The toothed belts in a robot's elbow run dry in a cast case. Fitters reach them through a window 54 mm wide and 195 mm high, and this part closes it.

The window has a flat machined pad round it. From the window's middle, M6 threads 12 mm deep sit at x = ±37 and y = -100, 0 and 100. The belts stay inside the case and don't touch the part.

There is no load beyond a knock or a leaning hand. It must keep fingers and weld spatter out, and come off with a hex key whenever a belt is set. The case isn't pressurised and holds no oil. 300 a year are needed.

Nothing here needs a formed shape, so the cover is a flat plate, cut by laser from 3 mm aluminium, deburred and painted. Aluminium doesn't rust where paint is scratched at each removal.

It measures 92 × 228 mm and overlaps the window by 19 mm at the sides and 16.5 mm at the ends. That leaves 9 mm from the side screws' centres to the edge. The six 6.6 mm holes sit over the threads, and M6 × 12 screws then reach 9 mm into the iron. The corners have a 10 mm radius. There is no gasket: metal on metal stops fingers and spatter, though fine dust can still creep in.

The model, in FreeCAD:

```python
"""Belt cover."""

import FreeCAD as App
import Part
from FreeCAD import Vector

CLEAR = {3: 3.4, 4: 4.5, 5: 5.5, 6: 6.6, 8: 9, 10: 11, 12: 13.5, 16: 17.5, 20: 22}
COVER_THICK = 3
BELT_COVER = (92, 228)
BELT_COVER_SCREWS = [(x, y) for x in (-37, 37) for y in (-100, 0, 100)]


def cover_plate(size, corner, thick, screws, hole):
    width, length = size
    plate = Part.makeBox(width, length, thick, Vector(-width / 2, -length / 2, 0))
    corners = [
        e
        for e in plate.Edges
        if abs(e.Vertexes[0].Z - e.Vertexes[-1].Z) > thick / 2
    ]
    plate = plate.makeFillet(corner, corners)
    holes = [Part.makeCylinder(hole / 2, thick + 2, Vector(x, y, -1)) for x, y in screws]
    return plate.cut(holes)


def make_belt_cover():
    return cover_plate(BELT_COVER, 10, COVER_THICK, BELT_COVER_SCREWS, CLEAR[6])


result = make_belt_cover()
Part.show(result)
```
